A BL444 leaf chain lifts a stacker's forks, and this wheel turns it round at the top of a hydraulic rod.

1. Both strands hang 42 mm from the wheel's axis, measured to the chain's middle. The chain's plates are 12 mm high.
2. The wheel runs on a roller bearing with a 47 mm outer ring, 29 mm wide, which must not creep in its seat.
3. Side plates stand 32 mm apart.
4. A cross beam lies 52 mm above the axis, and the chain passes under it.
5. Each strand pulls with 8.9 kN, so the bearing sees about 18.
6. The chain must not climb off sideways when it is slack.
7. It turns slowly, less than half a turn a second, many times a day for years.
8. We need 600 a year.

Leaf chain touches its wheel only with the edges of its plates. The whole 18 kN presses on those edges, lift after lift. So I turn the wheel from quenched and tempered 42CrMo4, which needs no hardening afterwards.

The tread's diameter follows from the strands: 84 less the chain's 12 is 72 mm. Flanges 3.5 mm thick and 7 mm high keep a slack chain in place, with 22 mm between them. At 86 mm over the flanges, the wheel stays 9 mm below the beam. It is 29 mm wide, like the bearing's outer ring, and clears each side plate by 1.5.

The bore is 0.025 mm under 47 to press on the bearing, and the 12.5 mm wall under the tread keeps it round.

The model, in FreeCAD:

```python
"""Sheave."""

import FreeCAD as App
import Part
from FreeCAD import Vector

LEAD = 0.5  # lead-in chamfers
CHAIN_R = 42
CHAIN_D = 12
SHEAVE_W = 29
SHEAVE_SEAT = 47


def turned(*profile):
    """A revolve about z of the corners (diameter, z)."""
    points = [Vector(d / 2, 0, z) for d, z in profile]
    face = Part.Face(Part.makePolygon(points + points[:1]))
    return face.revolve(Vector(0, 0, 0), Vector(0, 0, 1), 360)


tread, rim_d, flange = 2 * CHAIN_R - CHAIN_D, 2 * CHAIN_R + 2, 3.5
result = turned(
    (SHEAVE_SEAT + 1, 0),
    (rim_d - 1, 0),
    (rim_d, LEAD),
    (rim_d, flange),
    (tread, flange),
    (tread, SHEAVE_W - flange),
    (rim_d, SHEAVE_W - flange),
    (rim_d, SHEAVE_W - LEAD),
    (rim_d - 1, SHEAVE_W),
    (SHEAVE_SEAT + 1, SHEAVE_W),
    (SHEAVE_SEAT - 0.025, SHEAVE_W - LEAD),
    (SHEAVE_SEAT - 0.025, LEAD),
)
Part.show(result)
```
